- Drives a gripper's rod both ways, at 2 to 8 bar: up to 535 N down and 495 N up, over 6.5 mm.
- Datum: its lower face, which stops on a plastic plug; z up, x along the chamber's length.
- Chamber: hard anodised, 18 x 41 mm with round ends, its roof at z = 23.9 with the piston up. The lower air inlet opens in a round end, at z = 10.8 with the piston up and 17.3 with it down.
- Seal to use: O-ring 28 x 2.
- Rod from below, on the axis: 7.97 mm, with a coned step at z = 0 to a 6.97 mm spigot 11 mm long. A 3 mm coiled pin, 14 mm long, crosses it at z = 6.5.
- A magnetic switch outside each round end, beyond x = ±22.9, must sense it; magnets 6 x 3 mm are available.
- No air may leak along the rod. 5,000 a year.

I mill it from 6061-T6 flat bar and hard anodise it, so that it can run greased on its own lands. The lands, groove and socket are cut in one set-up and stay true to each other.

Two lands, 17.85 x 40.85 mm and 1.6 mm high, flank the seal's groove near the crown. The groove's floor leaves 1.65 mm to the wall and squeezes the stretched ring by about 15%. The crown ends at z = 23.2, 0.7 mm below the roof.

Below them a 4 mm deck holds the magnets at x = ±15.5, one towards each switch. It is cut back 0.8 mm all round, because the air inlet faces it when the piston is down.

A 15 mm boss takes the rod. Its socket is blind, 7 mm wide and 11 mm deep, so nothing leaks through and the rod pushes on the floor. The pin bears on 7 mm of aluminium: 495 N over 21 mm² is 24 MPa.

The part in CadQuery (millimetres):

```python
"""Piston."""

import cadquery as cq

EDGE = 0.3
BORE_L = 41
BORE_W = 18
BORE_X = (BORE_L - BORE_W) / 2
COIL_D = 3
GLAND = 1.65
GROOVE = 2.5
PISTON_PLAY = 0.15  # the coats on piston and chamber take up 0.05 of it
BOSS_D, BOSS_H, DECK_H, DECK_RELIEF, ROOT_R = 15, 13.5, 4, 0.8, 0.5  # the air passes round the deck that holds the magnets
PLATE, PLATE_LEAD = 1.6, 0.6  # the lands beside the seal's groove
GROOVE_Z = BOSS_H + DECK_H + PLATE
PISTON_H = GROOVE_Z + GROOVE + PLATE
SOCKET_D, SOCKET_DEPTH, SOCKET_SINK = 7, 11, 9.8  # the rod's end seats on the socket's floor
MAGNET_X = 15.5
POCKET_D, POCKET_DEPTH = 6.1, 3.4  # the magnets are bedded in epoxy
CROSS_PIN_Z = 6.5
CROSS_SINK = 3.8
SIDES = (1, -1)
MAGNETS = [(side * MAGNET_X, 0) for side in SIDES]


def oblong(width, z, height):
    """A plate at height z with an outline parallel to the chamber's wall."""
    return cq.Workplane("XY", origin=(0, 0, z)).slot2D(2 * BORE_X + width, width).extrude(height)


width = BORE_W - PISTON_PLAY
piston = (
    cq.Workplane("XY")
    .circle(BOSS_D / 2)
    .extrude(BOSS_H)
    .union(oblong(width - 2 * DECK_RELIEF, BOSS_H, DECK_H))
    .union(oblong(width, GROOVE_Z - PLATE, PLATE))
)
roots = [edge for step in piston.faces("|Z").vals() for wire in step.innerWires() for edge in wire.Edges()]
piston = (
    piston.newObject(roots)
    .fillet(ROOT_R)
    .union(oblong(BORE_W - 2 * GLAND, GROOVE_Z, GROOVE))
    .union(oblong(width, PISTON_H - PLATE, PLATE))
    .faces(">Z")
    .edges()
    .chamfer(PLATE_LEAD)
)

# The rod's socket is blind, so no air passes through the piston
piston = piston.copyWorkplane(cq.Workplane("YX")).cskHole(SOCKET_D, SOCKET_SINK, 90, depth=SOCKET_DEPTH)

# The cross pin's hole is sunk on the side where the pin goes in
piston = piston.copyWorkplane(cq.Workplane("XZ", origin=(0, -BOSS_D / 2, CROSS_PIN_Z))).cskHole(
    COIL_D, CROSS_SINK, 90, depth=BOSS_D + 1
)

mouth = cq.Workplane("XY", origin=(0, 0, BOSS_H)).workplane(invert=True)
piston = (
    piston.copyWorkplane(mouth)
    .pushPoints(MAGNETS)
    .cskHole(POCKET_D, POCKET_D + 2 * EDGE, 90, depth=POCKET_DEPTH)
)

result = piston
```
